Six identical motor driver modules go on the side panels of a robot, three above one another at a pitch of 52 mm. Design the holder for one.

The module is a board 50 mm square and 1.6 mm thick, with 3.2 mm holes on a 40 mm square. Its heat sink faces the panel: 44 mm along the robot, 30 mm high, standing 17 mm off the board. It gives off less than 1 W, but air should get at it. Terminals and plugs are on the outer side, and wires are pushed in there by hand.

In the panel, on the module's vertical centre line, are pilot holes for 3.5 mm wood screws, 14 mm above and below its centre. The screws must be reachable before the module goes on. The board may stand up to 30 mm off the panel.

Height comes first: the 17 mm heat sink needs air beneath it, so the board stands 24 mm off the panel. Over a 4 mm base that leaves a 3 mm gap.

The holder is that base with four corner posts about 10 mm square. The openings between the posts are 32 mm wide on all four sides, so the 30 mm sink passes with 1 mm each way, or 0.6 mm beside the foot radius, and air can flow through. A 5 mm radius joins posts to base, where a push on the terminals bends them.

It measures 52 × 51.8 mm, the short way upright, so three fit at a 52 mm pitch.

Two countersunk screws in the base, 28 mm apart, fix it to the panel before the module covers them. All four posts carry the board, and two screws in opposite corners are enough to hold it.

It is PLA, printed on its base with the posts upward and no support.

The part in CadQuery (millimetres):

```python
"""Cradle, from the middle of its base. The panel's face is z = 0 and Z, the code's UP, points away from it; on the robot X runs along and Y stands upright."""

import cadquery as cq

SIDES = (1, -1)  # either side of the centre
WOOD_D = 3.5
WOOD_CLEAR = 4
TAPPING_PILOT = 2.3
FIT = 0.2
CRADLE = 52
CRADLE_H = 24
CRADLE_BASE = 4
CRADLE_POST = 10
CRADLE_SCREW = 14
DRIVER_HOLES = 40
PCB_T = 1.6

CRADLE_SCREWS = [(0, s * CRADLE_SCREW) for s in SIDES]
DRIVER_SCREWS = [(s * DRIVER_HOLES / 2, s * DRIVER_HOLES / 2) for s in SIDES]


def make_cradle():
    part = cq.Workplane("XY").rect(CRADLE, CRADLE - FIT).extrude(CRADLE_H).edges("|Z").fillet(1.5)
    for plane, along in (("XZ", "|Y"), ("YZ", "|X")):
        channel = (
            cq.Workplane(plane)
            .center(0, CRADLE_BASE + CRADLE_H)
            .rect(CRADLE - 2 * CRADLE_POST, 2 * CRADLE_H)
            .extrude(CRADLE, both=True)
            .edges(along)
            .fillet(5)
        )
        part = part.cut(channel)
    return (
        part.copyWorkplane(cq.Workplane("XY", origin=(0, 0, CRADLE_BASE)))
        .pushPoints(CRADLE_SCREWS)
        .cskHole(WOOD_CLEAR, 2 * WOOD_D, 90)
        .copyWorkplane(cq.Workplane("XY", origin=(0, 0, CRADLE_H + PCB_T)))
        .pushPoints(DRIVER_SCREWS)
        .hole(TAPPING_PILOT, 9.5 + 1)
    )


result = make_cradle()
```
